- The user turns a cherry stoner's disc with this piece, directly and by one hand.
- Datum: the shoulder on the disc's shaft, measured outward along the axis.
- Shaft: seat from 0 to 12 mm, 10.04 mm across, with a straight knurl 10.12 mm over its crests. The joint must hold in both directions and never be undone.
- Behind the shoulder, the bearing boss ends at −1.5 mm.
- The hopper's side is level with the shoulder 50 mm off the axis, and stands out to nearly +2 mm at 57 mm.
- The table lies 113.5 mm below the axis, with a dish on it.
- The whole machine must store in a width of 150 mm; its far side is at −80 mm.
- Force: 30 N in use, 150 N when jammed.
- Wet hands, juice, rinsing.
- Needed: 20,000 a year.

One ductile-iron sand casting makes hub, arm and grip, with nothing to work loose; arm and grip lie in the mould's parting plane. The price is a grip that turns in the hand.

A 50 mm radius gives 1.5 N m at 30 N and keeps the grip 57 mm above the table. The arm rises outward from 7 to 17.5 mm, so the grip's root passes the hopper with nearly 12 mm to spare; straight out from the hub the arm would have about 2 mm. Its oval section tapers from 16.5 × 7 to 10.5 × 6.5 mm.

The grip swells from an 8.8 mm waist to a 13.4 mm bulb and ends at 48.7 mm, inside the storage width. With 150 N at the bulb, the arm's outer end is twisted by 3.7 N m, or about 42 MPa in shear.

The 18 mm hub is reamed to 10 mm and pressed over the knurl. A small countersink leads it on.

The model, in FreeCAD:

```python
"""Crank."""

import math
import FreeCAD as App
import Part
from FreeCAD import Vector

SEAT_D = 10
SEAT_LEAD = 0.4
CRANK_R = 50
CRANK_HUB_D, CRANK_HUB = 18, 12
ARM = [(3, 7, 16.5, 7), (16, 7.5, 15.5, 6.5), (33, 11.5, 13.5, 6.5), (CRANK_R, 17.5, 10.5, 6.5)]  # radius, height, width, thickness
KNUCKLE_R, KNUCKLE_AT, WAIST_R, WAIST_AT, BULB_R, BULB_AT = 5.8, 18, 4.4, 26, 6.7, 42


def arc_point(radius, height, angle):
    a = math.radians(angle)
    return Vector(CRANK_R, radius * math.cos(a), height + radius * math.sin(a))


def arc_tangent(angle):
    a = math.radians(angle)
    return Vector(0, -math.sin(a), math.cos(a))


def waist_curve(start, middle, end, start_tangent, end_tangent):
    """Cubic spline through three points, with unit speed at both ends."""
    first = (middle - start).Length
    last = (end - middle).Length
    s = first / (first + last)
    p1 = start + start_tangent * (first / 3)
    p3 = end - end_tangent * (last / 3)
    p2 = (middle - p1 * (1 - s) ** 2 - p3 * s**2) * (1 / (2 * s * (1 - s)))
    curve = Part.BSplineCurve()
    curve.buildFromPolesMultsKnots(
        [start, p1, p2, p3, end], [4, 1, 4], [0.0, first, first + last], False, 3
    )
    return curve


def crank_body():
    hub = Part.makeCylinder(CRANK_HUB_D / 2, CRANK_HUB)
    hub = hub.makeFillet(1, [e for e in hub.Edges if e.CenterOfMass.z > CRANK_HUB - 0.01])
    sections = []
    for radius, height, width, thickness in ARM:
        ellipse = Part.Ellipse(
            Vector(radius, width / 2, height),
            Vector(radius, 0, height + thickness / 2),
            Vector(radius, 0, height),
        )
        sections.append(Part.Wire([ellipse.toShape()]))
    arm = Part.makeLoft(sections, True, False, False, 8)

    bottom = Vector(CRANK_R, 0, KNUCKLE_AT - KNUCKLE_R)
    knuckle_end = arc_point(KNUCKLE_R, KNUCKLE_AT, 25)
    bulb_start = arc_point(BULB_R, BULB_AT, -10)
    top = Vector(CRANK_R, 0, BULB_AT + BULB_R)
    profile = [
        Part.Arc(bottom, arc_point(KNUCKLE_R, KNUCKLE_AT, -30), knuckle_end),
        waist_curve(
            knuckle_end,
            Vector(CRANK_R, WAIST_R, WAIST_AT),
            bulb_start,
            arc_tangent(25),
            arc_tangent(-10),
        ),
        Part.Arc(bulb_start, arc_point(BULB_R, BULB_AT, 40), top),
        Part.LineSegment(top, bottom),
    ]
    wire = Part.Wire([curve.toShape() for curve in profile])
    knob = Part.Face(wire).revolve(Vector(CRANK_R, 0, 0), Vector(0, 0, 1), 360)
    return hub.fuse(arm).fuse(knob)


lead_r = SEAT_D / 2 + SEAT_LEAD
seat = Part.makeCylinder(SEAT_D / 2, CRANK_HUB).fuse(Part.makeCone(lead_r, 0, lead_r))
result = crank_body().cut(seat)
Part.show(result)
```
